- This is the bottom of a recess in a robot's cabinet, where the hand-held control pendant hangs.
- Datum: the recess's centre line, at the inner face of the cabinet's end panel; depth runs inward from there.
- Recess walls: 1.5 mm steel, standing on the floor. Their inside faces are 370 mm apart, and the rear wall's front face is 83.5 mm deep.
- The floor also meets the panel's inner face along its front edge.
- A bent cradle sits on top, held by two M4 screws from below, 50 mm each side of the centre and 69.5 mm deep.
- Load: the 2 kg pendant, hung up and taken off many times a shift.
- Visible from outside; must match the painted steel around it.
- 150 a year.

The floor closes the recess and carries a light cradle, so a flat plate is enough. It is laser-cut from DC01 sheet like the walls, welded to them and to the panel, and coated with them.

It is 2 mm thick, a little more than the walls, because the cradle's screws pull on the open sheet, 14 mm in front of the rear wall.

The plate measures 380 × 88.5 mm. The walls' outer faces lie at 186.5 mm from the centre and 85 mm deep, so the plate stands out 3.5 mm beyond them on three sides. That ledge takes a fillet weld from outside, where it is hidden, and the visible inside corner stays clean. The front edge is straight and butts against the panel.

The two screw holes are 5.2 mm for M4, which lets the cradle be shifted before it is tightened. The rear corners are rounded to 3 mm.

The part in build123d (millimetres):

```python
"""Niche floor. Its top is z = 0; the end panel's inner face is at y = -548.5, and depth runs toward +y."""

import math
from build123d import *

HALF_L = 550
SKIN = 1.5
IN_L = HALF_L - SKIN
NICHE_X = 185
NICHE_Y = -465
PANEL_HOLE = 5.2
SIDES = (1, -1)


def sin(angle):
    return math.sin(math.radians(angle))


def tan(angle):
    return math.tan(math.radians(angle))


def polygon_face(points):
    """A face through points (x, y) or (x, y, size): a size rounds that corner, a negative one chamfers it."""
    spots, runs = [Vector(p[0], p[1]) for p in points], []
    for k, point in enumerate(points):
        here, size = spots[k], point[2] if len(point) > 2 else 0
        back, on = (spots[k - 1] - here).normalized(), (spots[(k + 1) % len(spots)] - here).normalized()
        half = back.get_angle(on) / 2
        cut = size / tan(half) if size > 0 else -size
        crown = here + (back + on).normalized() * (size / sin(half) - size) if size > 0 else None
        runs.append((here + back * cut, crown, here + on * cut))
    edges = []
    for (start, crown, end), (following, _, _) in zip(runs, runs[1:] + runs[:1]):
        if crown is not None:
            edges.append(Edge.make_three_point_arc(start, crown, end))
        elif (end - start).length > 1e-6:
            edges.append(Edge.make_line(start, end))
        if (following - end).length > 1e-6:
            edges.append(Edge.make_line(end, following))
    face = Face(Wire(edges))
    return face if face.normal_at().Z > 0 else -face


class Outline(BaseSketchObject):
    """A closed profile with rounded or chamfered corners."""

    def __init__(self, *points, mode=Mode.ADD):
        super().__init__(polygon_face(points), mode=mode)


CUT = Mode.SUBTRACT
CRADLE_SCREWS = [(s * 50, NICHE_Y - 14) for s in SIDES]

with BuildPart() as floor:
    with BuildSketch():
        Outline((-NICHE_X - 5, -IN_L), (NICHE_X + 5, -IN_L), (NICHE_X + 5, NICHE_Y + 5, 3), (-NICHE_X - 5, NICHE_Y + 5, 3))
        with Locations(*CRADLE_SCREWS):
            Circle(PANEL_HOLE / 2, mode=CUT)
    extrude(amount=-2)

result = floor.part
```
